Design the large gear of an 8:1 first stage in a geared motor. Its pinion has 12 right-hand teeth of normal module 0.7, helix 19.1 degrees and profile shift +0.3, on an axis exactly 40 mm away. Measured from the shoulder of the gear's shaft, the pinion's teeth run from -1 to 11 mm. The shaft's seat is 18.03 mm across, with a 6 x 6 x 14 key that needs 2.8 mm of depth in the gear, and a circlip stands at 16 mm. The cast room is 76 mm across. The gear passes on 14 Nm at 172 rpm in either direction, with 390 N on the teeth and 135 N of thrust, in an oil bath filled for life. The works makes 10,000 a year.

The ratio sets 96 teeth, left-handed. With the pinion shifted by +0.3, a shift of -0.3 keeps the axes at 40 mm. The gear comes out 72.1 mm across, about 2 mm clear of the room all round.

The toothed rim is 10 mm wide, so the pinion overlaps it by 1 mm at each side and small errors along the shaft don't matter. The nominal tooth load is 390 / (10 x 0.7) = 56 MPa. I use 20MnCr5, turned, hobbed and case-hardened, so that the small teeth stand up to wear in oil that is never changed.

The hub is 32 mm across, which leaves 3.8 mm at the keyway's corners, and 16 mm long, so it fills the space from shoulder to circlip. The 18.00 mm bore is pressed on by 0.03 mm, with a 0.6 mm lead-in at the shoulder end.

CAD program (FreeCAD, mm):

```python
"""Helical gear."""

import math
import FreeCAD as App
import Part
from FreeCAD import Vector

SHAFT_80 = (19, 40, 6, 3.5, 2.8)
GEAR_MODULE = 0.7
GEAR_TEETH = 96
HELIX = 19.1
SHIFT = 0.3
GEAR_BACKLASH = 0.05
GEAR_WIDE = 10
GEAR_HUB = 32
GEAR_LONG = 16
GEAR_SEAT = 18


def pitch_radius(module, teeth, helix):
    return module * teeth / math.cos(math.radians(helix)) / 2


def gear_lead(module, teeth, helix):
    return math.pi * module * teeth / math.sin(math.radians(helix))


def toothed(module, teeth, helix, wide, shift, backlash):
    """Involute helical teeth from z = 0 to wide; half way up, a tooth lies on +x."""
    r = pitch_radius(module, teeth, helix)
    angle = math.atan(math.tan(math.radians(20)) / math.cos(math.radians(helix)))
    base, root, tip = r * math.cos(angle), r + (shift - 1.25) * module, r + (shift + 1) * module
    half = (math.pi / 2 + 2 * shift * math.tan(math.radians(20))) / teeth - backlash / 2 / r + math.tan(angle) - angle
    lead = gear_lead(module, teeth, helix)
    twist = 360 * wide / lead
    radii = [root + (tip - root) * k / 5 for k in range(6)]
    flank = []
    for s in radii:
        a = math.acos(min(base / s, 1))
        flank.append((s, math.degrees(half - math.tan(a) + a)))

    def polar(s, a):
        a = math.radians(a - twist / 2)
        return Vector(s * math.cos(a), s * math.sin(a), 0)

    rising = Part.BSplineCurve()
    rising.interpolate([polar(s, -a) for s, a in flank])
    falling = Part.BSplineCurve()
    falling.interpolate([polar(s, a) for s, a in reversed(flank)])
    tooth = [
        rising.toShape(),
        Part.Arc(polar(tip, -flank[-1][1]), polar(tip, 0), polar(tip, flank[-1][1])).toShape(),
        falling.toShape(),
        Part.Arc(polar(*flank[0]), polar(root, 180 / teeth), polar(root, 360 / teeth - flank[0][1])).toShape(),
    ]
    section = Part.Wire([edge.rotated(Vector(0, 0, 0), Vector(0, 0, 1), 360 * k / teeth)
                         for k in range(teeth) for edge in tooth])

    # sweep up the axis, turning with a helix
    spine = Part.Wire(Part.makeLine(Vector(0, 0, 0), Vector(0, 0, wide)))
    guide = Part.Wire(Part.makeHelix(abs(lead), wide, r, 0, lead < 0))
    sweep = Part.BRepOffsetAPI.MakePipeShell(spine)
    sweep.setAuxiliarySpine(guide, False, 0)
    sweep.add(section)
    sweep.build()
    sweep.makeSolid()
    return sweep.shape()


def keyway(wide, floor, z, long):
    """A hub's keyway on +x."""
    return Part.makeBox(floor, wide, long, Vector(0, -wide / 2, z))


gear = toothed(GEAR_MODULE, GEAR_TEETH, -HELIX, GEAR_WIDE, -SHIFT, GEAR_BACKLASH)
# the hub starts half way up, inside the toothed disc
gear = gear.fuse(Part.makeCylinder(GEAR_HUB / 2, GEAR_LONG - GEAR_WIDE / 2, Vector(0, 0, GEAR_WIDE / 2)))
r = GEAR_SEAT / 2
gear = gear.cut(Part.makeCylinder(r, GEAR_LONG))
# 0.6 chamfer at the foot of the bore; the cone runs on into the bore
gear = gear.cut(Part.makeCone(r + 0.6, r - 0.6, 1.2))
gear = gear.cut(keyway(SHAFT_80[2], r + SHAFT_80[4], 0, GEAR_LONG))

result = gear
Part.show(result)
```
